A suspension arm on a warehouse vehicle tilts 3° each way about this pin, which has to hold a stack of parts tight along its axis while the arm loads it across with up to 5 kN. Measured from the outer face of the first bearing, the stack is a 6204 ball bearing to 14 mm, a loose ring to 22, the arm to 37, a ring to 45, the second bearing to 59 and a last ring to 67; arm and bearings have 20 mm bores, the rings 20.2, and the bearings' inner rings are 28.6 mm across at the shoulder. It works indoors in dust, is fitted from one side, and 600 are needed a year.

Everything on the pin is clamped and turns with it, so it needs a head, a plain shank and a thread. I turn it from tempered 42CrMo4 bar, which needs no hardening afterwards.

The shank is 19.98 mm, a slip fit that can be pushed through five bores in line. With 5 kN in the middle of bearings 45 mm apart it bends with 2.5 kN × 22.5 mm = 56 N m, or 72 MPa.

The 28 mm head bears on the inner ring only. The shank ends at 64 mm, 3 mm inside the last ring, so that a nut on the M16×1.5 end presses on the stack and not on the pin's own shoulder. A 13.6 mm relief lets the threading tool run out. Two flats, 24 mm across, let a spanner hold the head.

The part in CadQuery (millimetres):

```python
"""Pivot pin. z = 0 under the head; the end is threaded M16x1.5."""

import cadquery as cq

ROCKER_T = 15
SEAT_W = 59
PIVOT_D = 20
PIVOT_BEARING_W = 14
SPACER_D, SPACER_L = 28, SEAT_W / 2 - PIVOT_BEARING_W - ROCKER_T / 2
SIDES = (1, -1)


def turned(*outline):
    """A body of revolution about z, from its outline as (diameter, z)."""
    return (
        cq.Workplane("XZ")
        .polyline([(d / 2, z) for d, z in outline])
        .close()
        .revolve(360, (0, 0, 0), (0, 1, 0))
    )


PIVOT_SHANK, PIVOT_THREAD, PIVOT_END, PIVOT_HEAD_H, PIVOT_FLATS = SEAT_W + SPACER_L - 3, 16, SEAT_W + SPACER_L + 11, 7, 24
PIVOT_FIT = PIVOT_D - 0.02  # a slip fit in arm and bearings, which the nut then clamps
PIVOT_OUTLINE = [(SPACER_D - 1, -PIVOT_HEAD_H), (SPACER_D, 0.5 - PIVOT_HEAD_H), (SPACER_D, 0), (PIVOT_FIT, 0), (PIVOT_FIT, PIVOT_SHANK - 1), (PIVOT_FIT - 2, PIVOT_SHANK),
                 (13.6, PIVOT_SHANK), (13.6, PIVOT_SHANK + 3), (PIVOT_THREAD, PIVOT_SHANK + 3), (PIVOT_THREAD, PIVOT_END - 1), (PIVOT_THREAD - 2, PIVOT_END)]

flats = (
    cq.Workplane("XY", origin=(0, 0, -PIVOT_HEAD_H))
    .pushPoints([(0, s * (PIVOT_FLATS / 2 + SPACER_D) / 2) for s in SIDES])
    .rect(2 * SPACER_D, SPACER_D - PIVOT_FLATS / 2)
    .extrude(PIVOT_HEAD_H - 2)
)

pin = turned((0, -PIVOT_HEAD_H), *PIVOT_OUTLINE, (0, PIVOT_END)).cut(flats)

result = pin
```
